A drone's tilting camera hangs in a two-part carrier; this is the right part, which also holds the tilt servo. Datum: tilt axis at the craft's middle; x rearward, y up, z to the left, in mm.

- Camera head: 5.0 journal on the axis, z −15.2 to −17.15. Its drum, radius 9.3, ends at z −12.5. A 15.6 barrel, central on the drum, swings from 10° up to 50° down.
- Servo: its axis is parallel, 15 from the tilt axis on a line 25° above +x. The body reaches 4.2 toward the tilt axis, 6.3 away from it and ±4.2 across, and starts at z −17.3. Its lead leaves the far side near z −1.7. Peak torque is 0.02 N m; two equal gears of 7.5 pitch radius, near z 14, pass it to the head.
- The left part meets it at z 0, with screw holes at x, y (19.4, −3.8) and (2.8, 14.2). The screws are thread-forming, 1.7 × 6, and reach 4 into this part.
- Two rubber dampers with 3.0 necks hold it at y 17.7, z −13, x 8.3 and 19.5.
- The bay's wall is at z −21.
- 50,000 a year.

The loads are small: 0.02 N m at a 7.5 mm gear radius is 2.7 N. ABS with 1.2 mm walls is enough, and all features are arranged to draw along the tilt axis, so the injection mould needs no slides.

The cheek is a rounded plate that wraps both axes at a radius of 9.7 mm. Its outer face is at z −18.5, which leaves 2.5 mm to the bay's wall for the dampers to move. The front is cut away as far as z −12.8, 0.3 mm clear of the drum, so that the barrel can swing.

A boss with a 5.15 mm bore carries the journal. Behind it a walled socket takes the servo with 0.06 mm of clearance a side at the floor, which the draft opens to 0.23 mm at the rim, and a notch passes its lead.

On top is a flange with two slots for the dampers. They open sideways, along the draw. Two ears, 6 mm deep with 1.35 mm pilots, take the screws from the left part.

The model, in FreeCAD:

```python
"""Right yoke."""

import FreeCAD as App
import Part
from FreeCAD import Vector
from math import acos, atan2, cos, hypot, pi, radians, sin, tan

WALL = 1.2
DRAFT = 1.0
PIN_DRAFT = 0.6
PLAY = 0.1
COVE, ROOT_COVE = 0.6, 0.3  # inside corners between walls, and at the roots of ribs and bosses
SHUT_OFF = 3.0  # the lean of an edge along which one half of the mould shuts on the other
PILOT_D = 1.35
TILT_Y = -79.8
TILT_Z = 21.3
CHEEK_R, CHEEK_IN, CHEEK_OUT = 9.6, 12.8, 18.5
JOURNAL_D = 5.0
JOURNAL_FROM = 15.2
MODULE = 0.5
TEETH = 30
SERVO_SLOPE = 25
SERVO_HALF = 4.2
SERVO_BACK = 6.3
SERVO_S = MODULE * TEETH
YOKE_SCREWS, YOKE_OPEN, YOKE_MOUTH = [(16, -11.7), (8.5, 11.7)], 7.1, 10.5  # along and across the gear centres
FLANGE_Z, DAMPER_X, DAMPER_YS, DAMPER_NECK = 39.0, 13.0, (-71.5, -60.3), 3.0


def belt(circles):
    """The line that runs anticlockwise round circles (x, y, radius)."""
    def wire(inset):
        rounds, ways, arcs, edges = [(x, y, r - inset) for x, y, r in circles], [], [], []
        for (x0, y0, r0), (x1, y1, r1) in zip(rounds, rounds[1:] + rounds[:1]):
            ways.append(atan2(y1 - y0, x1 - x0) - acos((r0 - r1) / hypot(x1 - x0, y1 - y0)))
        for k, (x, y, r) in enumerate(rounds):
            sweep = (ways[k] - ways[k - 1]) % (2 * pi)
            arcs.append([Vector(x + r * cos(a), y + r * sin(a), 0) for a in (ways[k - 1], ways[k - 1] + sweep / 2, ways[k])])
        for arc, following in zip(arcs, arcs[1:] + arcs[:1]):
            edges.append(Part.Arc(*arc).toShape())
            edges.append(Part.LineSegment(arc[-1], following[0]).toShape())
        return Part.Wire(edges)
    return wire


def rect(x0, y0, x1, y1):
    def wire(inset):
        left, low, right, high = x0 + inset, y0 + inset, x1 - inset, y1 - inset
        return Part.makePolygon([Vector(left, low, 0), Vector(right, low, 0), Vector(right, high, 0), Vector(left, high, 0), Vector(left, low, 0)])
    return wire


def tapered(outline, z0, z1, inset=0.0, draft=DRAFT):
    start = outline(inset).translated(Vector(0, 0, z0))
    end = outline(inset + abs(z1 - z0) * tan(radians(draft))).translated(Vector(0, 0, z1))
    return Part.makeLoft([start, end], True, True)


def at_level(edge, z):
    """Whether the edge lies flat at that height."""
    return abs(edge.BoundBox.ZMin - z) < 0.01 and abs(edge.BoundBox.ZMax - z) < 0.01


def geared(s, v):
    """A point of the yoke, along and across the line from tilt axis to servo axis."""
    a = radians(SERVO_SLOPE)
    return (s * cos(a) - v * sin(a), s * sin(a) + v * cos(a))


def sloped(shape):
    return shape.rotated(Vector(0, 0, 0), Vector(0, 0, 1), SERVO_SLOPE)


inner, web, level = CHEEK_OUT - WALL, geared(SERVO_S, 0), FLANGE_Z - TILT_Z
yoke_outline = belt([(0, 0, CHEEK_R + 0.1), (*web, CHEEK_R + 0.1)])
servo_outline = rect(SERVO_S - SERVO_HALF, -SERVO_HALF, SERVO_S + SERVO_BACK, SERVO_HALF)

yoke = tapered(yoke_outline, 0, -(CHEEK_OUT - 0.7), draft=PIN_DRAFT)
yoke = yoke.fuse(tapered(yoke_outline, -(CHEEK_OUT - 0.7), -CHEEK_OUT, 0.45, 35)).removeSplitter()

# the flange that hangs on the dampers, and ears for its screws
stem = tapered(rect(web[0] - 0.9, web[1] + 8, web[0] + 0.9, level + 0.6), 0, -(DAMPER_X + 3.5), draft=PIN_DRAFT)
flange = tapered(rect(DAMPER_YS[0] - TILT_Y - 3.4, level - 0.13, DAMPER_YS[1] - TILT_Y + 3.4, level + WALL + 0.13), 0, -(DAMPER_X + 3.5), draft=PIN_DRAFT)
yoke = yoke.fuse([stem, flange]).removeSplitter()
# the upright inside corners on both sides of the stem
yoke = yoke.makeFillet(COVE, [e for e in yoke.Edges if e.BoundBox.ZLength > DAMPER_X + 3 and abs(e.CenterOfMass.x - web[0]) < 1])
ears = [tapered(belt([(*geared(s, v), 2.7), (*geared(s, v * 0.7), 2.7)]), 0, -6) for s, v in YOKE_SCREWS]
yoke = yoke.fuse(ears).removeSplitter()
for y in DAMPER_YS:
    slot = belt([(y - TILT_Y, -DAMPER_X, DAMPER_NECK / 2), (y - TILT_Y, -(DAMPER_X + 6), DAMPER_NECK / 2 + 0.15)])
    yoke = yoke.cut(tapered(slot, -(level - 0.5), -(level + 2), draft=0).rotated(Vector(0, 0, 0), Vector(1, 0, 0), 90))
yoke = yoke.cut(tapered(yoke_outline, 1, -inner, WALL - 0.05, PIN_DRAFT))

# the journal's bearing
bearing_r, bearing_h = JOURNAL_D / 2 + 1.2, inner + 0.2 - JOURNAL_FROM - PLAY
bearing = Part.makeCone(bearing_r, bearing_r - bearing_h * tan(radians(DRAFT)), bearing_h, Vector(0, 0, -(inner + 0.2)))
yoke = yoke.fuse(bearing).removeSplitter()
yoke = yoke.makeFillet(COVE, [e for e in yoke.Edges if at_level(e, -inner)])

yoke = yoke.cut(sloped(tapered(rect(-12, -YOKE_MOUTH, YOKE_OPEN, YOKE_MOUTH), 1, -CHEEK_IN, draft=SHUT_OFF)))
yoke = yoke.cut(Part.makeCylinder((JOURNAL_D + 0.15) / 2, inner - CHEEK_IN, Vector(0, 0, -inner)))
for s, v in YOKE_SCREWS:
    yoke = yoke.cut(Part.makeCylinder(PILOT_D / 2, 14, Vector(*geared(s, v), -7)))

# the servo's socket and the way for its lead
foot = WALL + (inner - 1) * tan(radians(PIN_DRAFT))  # how far the socket's wall stands out at the floor
socket = tapered(servo_outline, -1, -(inner + 0.2), -WALL, -PIN_DRAFT)
socket = socket.fuse(tapered(servo_outline, -inner, -(inner + 0.2), -foot - ROOT_COVE - PLAY, 0)).removeSplitter()
roots = [e for e in socket.Edges if at_level(e, -inner) and all(abs(p.Y) < SERVO_HALF + foot + ROOT_COVE for p in e.Vertexes)]
socket = sloped(socket.makeFillet(ROOT_COVE, roots))
yoke = yoke.fuse(socket.common(tapered(yoke_outline, 0, -CHEEK_OUT, WALL / 2))).removeSplitter()

# the room of the socket, whose inside corners are all rounded
room = tapered(servo_outline, -inner, 0, -0.06, -PIN_DRAFT)
room = room.makeFillet(COVE, [e for e in room.Edges if not at_level(e, 0)])
yoke = yoke.cut(sloped(room))
yoke = yoke.cut(sloped(tapered(rect(SERVO_S + 5, -1.3, SERVO_S + 12, 1.3), 1, -3.5, -PLAY, SHUT_OFF)))

result = yoke
Part.show(result)
```
